Four wooden duster blocks need a common bar that hangs in front of a whiteboard and is dragged sideways across it.

Heights are from the middle of the writing area; sideways sizes are from the blocks' centre line. The blocks are 30 mm wide and 139 mm long, centred at 70 and 210 mm above and below the middle. Each takes two 3 mm countersunk wood screws, 48 mm above and below its own centre, driven from the front. The bar hangs from a steel arm welded behind it. The arm's face runs from 286 to 307 mm up and from 19 mm left to past the bar on the right. A gear turns from 310 mm up. The frame's lowest point is at -338 mm.

Magnets pull the blocks onto the board, and the bar should let them follow it. Wiping drags with 40 N. A jam pushes sideways with 140 N at 279 mm below the middle. Users can touch every edge. We build 40 a year.

The bar must resist sideways force but give towards the board. A flat section does both: 20 mm wide and 6 thick is eleven times stiffer along the travel than towards the board. Below its head it also stays within the blocks' 30 mm width.

The jam bends it most just under its head: 140 N x 560 mm / 400 mm³ = 196 MPa. Mild steel would leave little margin, so it is S355. The corner there has a 5 mm radius; its peak is estimated at 325 MPa and should be tested. The bar ends with the lowest duster, because a tail down to -336 mm would carry nothing, and a jam at its tip would give 140 N x 617 mm / 400 mm³ = 216 MPa and a peak of 358 MPa, just past the steel's yield of 355. Without it the section as a whole has 355 / 196 = 1.8 times the strength it needs. The test should push at the tip.

The head widens to 26 mm on the left, so that the weld to the arm runs across more than the bar's own width. Eight holes are countersunk from the front for the wood screws. The bar ends at -279 mm, 0.5 mm above the lowest block's lower end, and has three small lugs on its left edge. It is laser-cut, and its outline gets a 0.3 mm chamfer on both faces for hands.

The model, in build123d:

```python
"""Duster bar, seen from the front: x from the blocks' centre line, y up from the frame's lowest point, 338 below the middle of the writing area, and z = 0 on the bar's back."""

from build123d import *

CLEAR = {3: 3.4, 4: 4.5, 5: 5.5, 6: 6.6}
EDGE_BREAK = 0.3  # on the cut edges of pieces that are too long to tumble
BOARD_Z = 338
BAR_W = 20
BAR_T = 6
BAR_TOP = 645
BAR_HEAD = 26
BAR_LUGS, BAR_TIP, BAR_FILLET = (72, 147, 279), 59, 5  # it ends with the lowest duster: a tail would only lengthen a jam's lever
DUSTERS = 4
DUSTER_STEP = 140
DUSTER_SCREW = 48
WOOD_HEAD = 6.4
DUSTER_ZS = [BOARD_Z + (k - (DUSTERS - 1) / 2) * DUSTER_STEP for k in range(DUSTERS)]
BAR_SCREWS = [z + s * DUSTER_SCREW for z in DUSTER_ZS for s in (-1, 1)]


def outline(plane, corners):
    """A closed sketch through corners (u, v) or (u, v, radius)."""
    if sum(a[0] * b[1] - a[1] * b[0] for a, b in zip(corners, corners[1:] + corners[:1])) < 0:
        corners = corners[::-1]
    with BuildSketch(plane) as s:
        Polygon(*[c[:2] for c in corners], align=None)
        for c in corners:
            if len(c) == 3:
                fillet(s.vertices().sort_by_distance((c[0], c[1], 0))[0], c[2])
    return s.sketch


def bar_sketch():
    half = BAR_W / 2
    lugs = [c for z in reversed(BAR_LUGS) for c in ((-half, z + 8), (-half - 4, z + 8, 2), (-half - 4, z - 8, 2), (-half, z - 8))]
    with BuildSketch() as s:
        add(outline(Plane.XY, [(-half, BAR_TIP, 1), (half, BAR_TIP, 1), (half, BAR_TOP, 2), (-BAR_HEAD, BAR_TOP, 8), (-BAR_HEAD, BAR_TOP - BAR_HEAD, 10),
                               (-half, BAR_TOP - BAR_HEAD, BAR_FILLET), *lugs]))
    return s.sketch


with BuildPart() as p:
    extrude(bar_sketch(), BAR_T)
    chamfer(p.faces().filter_by(Plane.XY).edges(), EDGE_BREAK)
    with Locations(*[(0, z, BAR_T) for z in BAR_SCREWS]):
        CounterSinkHole(CLEAR[3] / 2, WOOD_HEAD / 2, counter_sink_angle=90)

result = p.part
```
